- Bottom of a shoe rack on the back of a drop-down chest door. Three pairs stand on it, toes down, weighing 30 N together. Someone may also lean on the rack with 200 N.
- Datum: the door's rear face and lower edge, door shut.
- Plywood cheeks at both ends have inner faces 602 mm apart and reach 116 mm back. Each has a housing 6 mm deep and 9.2 mm wide, open at front and rear.
- The housings' centre line starts at the door, 11.5 mm up, and rises 10 degrees to the rear.
- The rack's rear wall is 9 mm thick. Its front is 100 mm from the door and its lower edge 48 mm up.
- A hinge runs along the door's lower edge, and grit must not drop into it.
- Shoes may be wet.
- 300 a year.

Grit and a sloping seat shape this board. It is 9 mm plywood, 613 mm long, and enters each housing by 5.5 mm, with 0.5 mm spare at each end so that the cheeks close on their own joints.

If the three pairs' 30 N is spread along the 602 mm span, bending stress is about 1.5 MPa. If someone leans on the middle of this board with the whole 200 N, it is about 20 MPa. Birch plywood bears about 40 MPa along its grain, so 9 mm is enough in birch with the grain lengthwise.

A square front edge would meet the upright door at 10 degrees and leave a wedge-shaped gap of 1.6 mm. The edge is therefore bevelled by 10 degrees. It closes flat on the door, keeps grit off the hinge and gives a face for glue. Water from wet shoes also runs down to this joint and stands there until it dries. It would part the plies of an interior plywood and soften a dry-use glue. The board is therefore birch plywood bonded for exterior use (EN 314-2, class 3), and is glued to the door and into the housings with a D3 wood glue (EN 204), which bears frequent short wetting. It is varnished before it is fitted, on all but its glued faces: the front edge and the 5.5 mm in each housing stay bare.

The board is 110 mm wide. It reaches beneath the rear wall but stops short of the cheeks' rear edges. The section is constant, so a strip is ripped with one bevelled edge and sawn to length.

CAD program (FreeCAD, mm):

```python
"""Toe board, drawn level. The origin is midway between the cheeks, where the housings' centre line meets the door,
11.5 above the door's lower edge; y runs back along the board, which is tilted by TOE_TILT when fitted."""

from math import radians, tan
import FreeCAD as App
import Part
from FreeCAD import Vector

CHEEK_X = 301
BOARD_T, HOUSING, BOARD_PLAY = 9, 6, 0.5
BOARD_L = 2 * (CHEEK_X + HOUSING - BOARD_PLAY)
TOE_W = 110
TOE_TILT = 10


def toe_section():
    """The front edge is bevelled to close against the door, so that no grit runs into the hinge."""
    bevel = BOARD_T / 2 * tan(radians(TOE_TILT))
    return [(-bevel, -BOARD_T / 2), (TOE_W, -BOARD_T / 2), (TOE_W, BOARD_T / 2), (bevel, BOARD_T / 2)]


# Birch plywood bonded for exterior use, varnished on all but its glued faces
points = [Vector(-BOARD_L / 2, y, z) for y, z in toe_section()]
section = Part.Face(Part.makePolygon(points + points[:1]))
board = section.extrude(Vector(BOARD_L, 0, 0))

result = board
Part.show(result)
```
